Carry compressed air from an aftercooler down to the receiver's check valve. Datum: the pipe's end inside the check valve; x right, y rearward, z up; mm.

- The check valve holds the pipe at (0, 0, 0), the cooler at (241, 28.5, 508). Both are compression unions for 12 mm tube. They open toward the front and cover the last 16 of the pipe.
- In between stands a pressure switch: x = 98 to 158, y = -33.5 to 61.5, z = 117 to 222.

Flow is 250 L/min of free air at 0.8 MPa, with a peak pressure of 0.9 MPa. We want a bore of at least 8. The air is normally below 70 °C but damp, and far hotter if the cooling fan fails. Both ends are fixed to the same cabinet. One per machine, 400 a year.

Damp air and an occasional hot spell favour copper tube, which bends easily and seals well in compression unions. A 1 mm wall leaves a 10 mm bore. The air moves at about 6 m/s, and 0.9 MPa causes only 0.9 x 10 / 2 = 4.5 MPa of hoop stress.

A direct line between the ends would run into the pressure switch. So the pipe comes forward from both unions to y = -66 and crosses there in one sloping run, 26 mm in front of the switch.

That takes just two bends, each of 90 degrees and 30 mm radius, so one bending tool serves both. The straights are 64, 502 and 36 mm long. Even the shortest leaves 20 mm outside its union, so the nut can slide back and the olive grips round tube. Both ends sit on the same cabinet, so the pipe needs no flexible part.

The model, in CadQuery:

```python
"""Delivery pipe.

The origin is the pipe's end inside the cooler's union, not the brief's datum; the axes are the brief's.
The end inside the check valve lies at (-241, -28.5, -508).
"""

import cadquery as cq

DEPTH = 500
SKIN = 1.5
FAN_X = 260
FAN_Z = 1040
FAN_W = 180
FAN_D = 65
COOLER_FRAME = 15
COOLER_D = 40
HEADER_W = 26
UNION_STOP = 4
TANK_X = 250
TANK_Y = 110
TANK_Z = 272
TANK_D = 168
SOCKET_H = 24
SOCKET_Z = 185
PIPE_D, PIPE_WALL, PIPE_R, ELBOW, PIPE_STOP, PIPE_Y = 12, 1, 30, 20, 14, 30

HEADER_X = (FAN_W + HEADER_W) / 2
COOLER_OUT = cq.Vector(
    FAN_X + HEADER_X,
    DEPTH / 2 - SKIN - FAN_D - COOLER_FRAME - COOLER_D - UNION_STOP,
    FAN_Z + 15 - FAN_W / 2,
)
ARRIVES = cq.Vector(
    TANK_X - TANK_D / 2 - SOCKET_H - ELBOW,
    TANK_Y - PIPE_STOP,
    TANK_Z + SOCKET_Z,
)

# The route lies in one plane, 25 degrees off upright: x along the long run, y along the global Y
run = cq.Vector(ARRIVES.x - COOLER_OUT.x, 0, ARRIVES.z - COOLER_OUT.z)
length = run.Length
run_y = PIPE_Y - COOLER_OUT.y
end_y = ARRIVES.y - COOLER_OUT.y

route = (
    cq.Workplane(cq.Plane(origin=(0, 0, 0), xDir=run, normal=run.cross(cq.Vector(0, 1, 0))))
    .moveTo(0, 0)
    .lineTo(0, run_y + PIPE_R)
    .tangentArcPoint((PIPE_R, -PIPE_R))
    .lineTo(length - PIPE_R, run_y)
    .tangentArcPoint((PIPE_R, PIPE_R))
    .lineTo(length, end_y)
)

result = (
    cq.Workplane("XZ")
    .circle(PIPE_D / 2)
    .circle(PIPE_D / 2 - PIPE_WALL)
    .sweep(route)
)
```
